At the end of each arm of a drone, this part holds the motor below the arm and houses and cools its speed controller; 400 are needed a year, for outdoor use. Take the motor's upright axis as zero, x outward along the arm: a 22 mm tube ends at x = −25 and has a 2.55 mm index hole underneath at −54.5, and a separate upper cap closes over it with M3 bolts at x = −54.5 and −30.5, y = ±13.7. The motor hangs by four M3 screws on a 25 mm circle, has a 32 mm base, notched on the x and y axes to 12.5 mm from its middle, which clears the controller's screws, and needs 10 mm of room for its shaft's end; its leads rise outside that base with a 13.4 × 5.4 mm plug, square at one end and round at the other. The controller, 38 × 22 mm, has M3 screws at (0, ±15.5), a lid takes M3 screws at (±16, ±20.5) level with the tube's axis, and the motor lifts with 30 N and twists with 0.8 N·m.

The controller's heat has to leave through this part, so it is milled in 6061 and anodised rather than printed.

It is an open box, 16 mm deep, with 1.8 mm walls and a 3 mm floor. The floor carries the motor below and the controller above. The box is 30 mm wide and swells to a 22 mm radius round the motor's axis, which makes room for the controller's feet. Motor screws are countersunk so that the controller lies over them.

A 15 × 6.5 mm slot at x = 23.5 lets the leads' plug through, clear of the motor's base. The plug's square end makes this tight: shifted 0.75 mm toward its round end, it has 0.05 mm to spare. If it sticks, its two square corners are filed back by 0.5 mm.

Two bands, 11 mm long and 38 mm wide, form the tube's saddle. The cap's bolts run free for 6 mm and then have 8 mm of thread. A dowel seat at x = −54.5 meets the tube's index hole, which sets the motor upright and at its distance. Inside corners have radii of at least 2.1 mm for the cutter.

CAD program (build123d, mm):

```python
"""Motor mount. Lower half of the pod: the tube's saddle, the motor's seat and the speed controller's heat sink."""

import math
from build123d import *

M3 = 3
M3_CLEAR = 3.4
SINK_R = 3.4
DOWEL_SEAT = 2.48
TUBE_D = 22
POD_X, POD_NOSE, POD_W, POD_H, POD_BULGE = (-25, 27), 2.5, 30, 16, 22
POD_WALL, POD_FLOOR, CUTTER_R = 1.8, 3, 2.1
EAR_X = 16
EAR_Y = 20.5
EAR_R = 4
EAR_DEPTH = 8
BAND_X, BAND_L, BAND_W, BAND_H, BAND_WAIST, BAND_SCREW_Y = (-54.5, -30.5), 11, 38, 14, 18, 13.7
SHANK_ROOM = 6
LEAD_X = 23.5
LEAD_SLOT = (15, 6.5)
ESC_EAR_Y = 15.5
MOTOR_PCD = 25
SHAFT_HOLE = 10  # room for the shaft's retainer


def corners(sketch, hollow):
    """The inside (hollow) or outside corners of a flat outline."""
    face, found = sketch.face(), []
    ends = [(edge @ t, (edge % t) * way) for edge in face.outer_wire().edges() for t, way in ((0, 1), (1, -1))]
    for vertex in face.outer_wire().vertices():
        ways = [way for end, way in ends if (end - Vector(vertex)).length < 1e-4]
        between = ways[0] + ways[1]
        if between.length > 0.05 and face.is_inside(Vector(vertex) + between.normalized() * 0.05) != hollow:
            found.append(vertex)
    return found


EAR_AT = [(sx * EAR_X, sy * EAR_Y) for sx in (1, -1) for sy in (1, -1)]
BAND_AT = [(x, s * BAND_SCREW_Y) for x in BAND_X for s in (1, -1)]
MOTOR_AT = [(MOTOR_PCD / 2 * math.cos(a), MOTOR_PCD / 2 * math.sin(a)) for a in map(math.radians, range(45, 360, 90))]
ESC_AT = [(0, ESC_EAR_Y), (0, -ESC_EAR_Y)]


def pod_outline(box=True, bands=False, ears=False, inset=0.0):
    """The pod seen from above: its box with the bulge over the motor, the tube clamp's two bands, the lid's ears."""
    with BuildSketch() as outline:
        if box:
            with Locations((POD_X[0] + inset, 0)):
                Rectangle(POD_X[1] + POD_NOSE - POD_X[0] - 2 * inset, POD_W - 2 * inset, align=(Align.MIN, Align.CENTER))
            Circle(POD_BULGE - inset)
        if bands:
            with Locations(*[(x, 0) for x in BAND_X]):
                Rectangle(BAND_L, BAND_W)
            with Locations((sum(BAND_X) / 2, 0)):
                Rectangle(BAND_X[1] - BAND_X[0], BAND_WAIST)
        if ears:
            with Locations((EAR_X, 0), (-EAR_X, 0)):
                SlotCenterToCenter(2 * EAR_Y, 2 * EAR_R, rotation=90)
    with BuildPart() as slab:
        extrude(outline.sketch, -1)
        for sharp, radius in ((corners(outline, True), CUTTER_R), (corners(outline, False), 3.2 if inset else 0.8)):
            fillet([e for e in slab.edges().filter_by(Axis.Z) if any((e.center() - Vector(v)).length < 0.51 for v in sharp)], radius)
    return slab.faces().sort_by(Axis.Z)[-1]


# Pocket, saddle and holes
with BuildPart() as mount:
    extrude(pod_outline(bands=True, ears=True), EAR_DEPTH, dir=(0, 0, -1))
    extrude(pod_outline(bands=True), BAND_H, dir=(0, 0, -1))
    extrude(pod_outline(), POD_H, dir=(0, 0, -1))
    extrude(pod_outline(inset=POD_WALL), POD_H - POD_FLOOR, dir=(0, 0, -1), mode=Mode.SUBTRACT)
    with BuildSketch(Plane.YZ.offset(-POD_BULGE)):
        Circle(TUBE_D / 2)
    extrude(amount=-50, mode=Mode.SUBTRACT)
    with Locations(*BAND_AT, *EAR_AT):
        Hole(M3 / 2)
    with Locations(*BAND_AT):
        Hole(M3_CLEAR / 2, SHANK_ROOM)
    with Locations((BAND_X[0], 0)):
        Hole(DOWEL_SEAT / 2)
    with BuildSketch(Plane.XY.offset(-POD_H)), Locations((LEAD_X, 0)):
        SlotOverall(*LEAD_SLOT, rotation=90)
    extrude(amount=POD_FLOOR, mode=Mode.SUBTRACT)
    with Locations(Pos(0, 0, POD_FLOOR - POD_H)):
        Hole(SHAFT_HOLE / 2, POD_FLOOR)
        with Locations(*MOTOR_AT):
            CounterSinkHole(M3_CLEAR / 2, SINK_R, POD_FLOOR, counter_sink_angle=90)
        with Locations(*ESC_AT):
            Hole(M3 / 2, POD_FLOOR)

result = mount.part
```
